A 60 × 60 × 25 mm fan of 55 g cools the electronics in a robot's base, and this part holds it upright on the floor plate, facing a vented side wall. Take the floor as z = 0 and the fan's inlet face as x = 0, with the fan on the +x side: its axis lies at z = 48, its bore is 57 mm, its four M4 screws form a 50 mm square, and the floor has M3 threads at x = 14, y = ±41. On the wall side, 12 mm away, a foam ring of 100 mm outside and 80 mm inside diameter, 15 mm thick when free and trimmed just above the floor, must be pressed against the wall all round; 60 are needed a year.

The part has to carry a light fan and back a soft ring, so a single angle of 2 mm 5052 sheet is enough. It is laser cut and bent once, which needs no tool at 60 a year.

The upright is 100 mm wide and ends at z = 98, so the foam ring is backed out to its full width and top edge. Its outer face is at x = −2. That leaves 10 mm to the wall and squeezes the foam by a third. A 57 mm hole matches the fan's bore and does not throttle it; four 4.5 mm holes take the M4 screws.

The foot runs 22 mm under the fan. Its two 3.4 mm holes lie at y = ±41, outside the fan's ±30 mm, so a driver reaches the screws from above with the fan already fitted.

The part in build123d (millimetres):

```python
"""Fan bracket."""

from build123d import *

CLEAR = {2: 2.4, 2.5: 2.9, 3: 3.4, 4: 4.5, 5: 5.5, 6: 6.6, 8: 9}  # clearance holes
FLOOR_Z = 18
FLOOR_T = 6
VENT_AT = (108, 72)
FAN_SIZE = 60
FAN_HOLES = 50
SHEET_T = 2
DUCT_OD = 100


def grid(size):
    return [Pos(i * size[0] / 2, j * size[1] / 2) for i in (1, -1) for j in (1, -1)]


def bent_strip(corners, thick, plane):
    """The edge view of bent sheet from the corners of its middle line; the inside radius is one thickness."""
    normals = [(Vector(b) - Vector(a)).normalized().cross(Vector(0, 0, 1)) for a, b in zip(corners, corners[1:])]
    mitres = [(a + b) / (1 + a.dot(b)) * (thick / 2) for a, b in zip([normals[0], *normals], [*normals, normals[-1]])]
    right, left = ([Vector(c) + m * way for c, m in zip(corners, mitres)] for way in (1, -1))
    face = Face(Wire.make_polygon(right + left[::-1]))
    for k, (a, b) in enumerate(zip(normals, normals[1:]), 1):
        for spot, radius in zip((right[k], left[k]), (2 * thick, thick) if a.cross(b).Z > 0 else (thick, 2 * thick)):
            face = face.fillet_2d(radius, [face.vertices().sort_by_distance(spot)[0]])
    return plane * face


FAN_Z = VENT_AT[1] - FLOOR_Z - FLOOR_T
FAN_FEET = [Pos(14, side * 41) for side in (1, -1)]

half = SHEET_T / 2
with BuildPart() as bracket:
    extrude(bent_strip([(22, half), (-half, half), (-half, FAN_Z + DUCT_OD / 2)], SHEET_T, Plane.XZ), DUCT_OD / 2, both=True)
    with Locations(*FAN_FEET):
        Hole(CLEAR[3] / 2, 5)
    with Locations(Pos(0, 0, FAN_Z) * Rot(Y=90)):
        Hole(FAN_SIZE / 2 - 1.5, 5)
        with Locations(*grid((FAN_HOLES, FAN_HOLES))):
            Hole(CLEAR[4] / 2, 5)

result = bracket.part
```
